Under each motor of a quadcopter is a pod, and this part closes it from below and carries the landing leg. From the motor's axis, with x outward along the arm, it mates with four standoffs at x ±24, y ±25; a tube clamp 28 × 40 mm centred at x −66, with screws at x −75.5 and −56.5, y ±15.5; a speed controller with feet at x −14 and 20, y 0; and the leg's bracket with screws at x −42 and −24, y 0. All screws are M3. The controller must lose a few watts of heat through this part. A hard landing brings 57 N upward and 2.8 N m of bending from the leg, at x −31. The air is dry but dusty. Yearly need: 1,200.

Two jobs settle the material: the leg's bending and the controller's heat. If this part took it all, the bending at the clamp's edge, 21 mm behind the leg, would be 2.8 + 57 × 0.021 = 4.0 N m. A 2 mm sheet 40 mm wide would see 4,000/27 = 148 MPa. That is easy for 7075-T6 but too much for a plastic laminate, which would also trap the heat.

The part is flat, so it is laser-cut, tumbled and anodised. The outline is 116 × 65 mm. It follows the clamp at the rear, swells round the standoffs and rounds off at the nose. All the screw holes are 3.4 mm, which gives the pod's several pieces room to line up. Two 22 × 6 mm slots at y ±19 let air past the controller.

The part in build123d (millimetres):

```python
"""Pod floor."""

import math
from functools import cache
from build123d import *

CUT = Mode.SUBTRACT
M3_CLEAR = 3.4
SHEET = 2
LEG_SCREWS = (-11, 7)
CLAMP_X = -66
CLAMP_L = 28
CLAMP_W = 40
CLAMP_R = 2
CLAMP_BOLTS = [(x, y) for x in (-9.5, 9.5) for y in (-15.5, 15.5)]
CLAMP_END = CLAMP_X + CLAMP_L / 2
POD_POSTS = [(x, y) for x in (-24, 24) for y in (-25, 25)]
POD_EAR, POD_NOSE, POD_SIDE = 4.5, 36, 32
POD_VENTS = [(0, y) for y in (-19, 19)]
ESC_X = 3
ESC_FEET = ((-17, 0), (17, 0))
LEG_X = -31
VENT_SLOT = (22, 6)


def rounded(points):
    """A face through corners (x, y), or (x, y, radius)."""
    corners, edges, stops = [Vector(p[0], p[1]) for p in points], [], []
    for k, (point, here) in enumerate(zip(points, corners)):
        back, on = (corners[k - 1] - here).normalized(), (corners[(k + 1) % len(points)] - here).normalized()
        if len(point) < 3 or not point[2]:
            stops.append((here, None, here))
            continue
        half = math.acos(back.dot(on)) / 2
        reach = point[2] / math.tan(half)
        stops.append((here + back * reach, here + (back + on).normalized() * (point[2] / math.sin(half) - point[2]), here + on * reach))
    for (start, middle, end), following in zip(stops, stops[1:] + stops[:1]):
        if middle is not None:
            edges.append(Edge.make_three_point_arc(start, middle, end))
        if (following[0] - end).length > 1e-6:
            edges.append(Edge.make_line(end, following[0]))
    face = Face(Wire(edges))
    return face if face.normal_at().Z > 0 else -face


def plate(outline, holes, slots=()):
    """A flat piece from its outline, its holes [(diameter, places)] and its slots [((width, length), radius, places)]."""
    with BuildPart() as piece:
        with BuildSketch() as flat:
            add(outline)
            for diameter, places in holes:
                with Locations(*places):
                    Circle(diameter / 2, mode=CUT)
            for size, radius, places in slots:
                with Locations(*places):
                    if 2 * radius < min(size):
                        RectangleRounded(*size, radius, mode=CUT)
                    else:
                        SlotOverall(max(size), min(size), rotation=90 * (size[1] > size[0]), mode=CUT)
        extrude(flat.sketch, SHEET)
    return piece.part


def pod_outline():
    rear, (ear_x, ear_y) = CLAMP_X - CLAMP_L / 2, (POD_POSTS[-1][0] + POD_EAR, POD_POSTS[-1][1] + POD_EAR)
    half = [(rear, CLAMP_W / 2, CLAMP_R), (CLAMP_END + 2, CLAMP_W / 2, 20), (-ear_x + 1, ear_y, 8), (0, POD_SIDE + 1, 100), (ear_x - 1, ear_y + 0.5, POD_EAR), (POD_NOSE, 8, 30)]
    return rounded(half + [(x, -y, r) for x, y, r in reversed(half)])


CLAMP_HOLES = [(CLAMP_X + x, y) for x, y in CLAMP_BOLTS]
POD_HOLES = POD_POSTS + CLAMP_HOLES
ESC_HOLES = [(ESC_X + x, y) for x, y in ESC_FEET]
POD_FLOOR_HOLES = [(M3_CLEAR, POD_HOLES + ESC_HOLES + [(LEG_X + z, 0) for z in LEG_SCREWS])]


@cache
def make_pod_floor():
    return plate(pod_outline(), POD_FLOOR_HOLES, [(VENT_SLOT, VENT_SLOT[1] / 2, POD_VENTS)])


result = make_pod_floor()
```
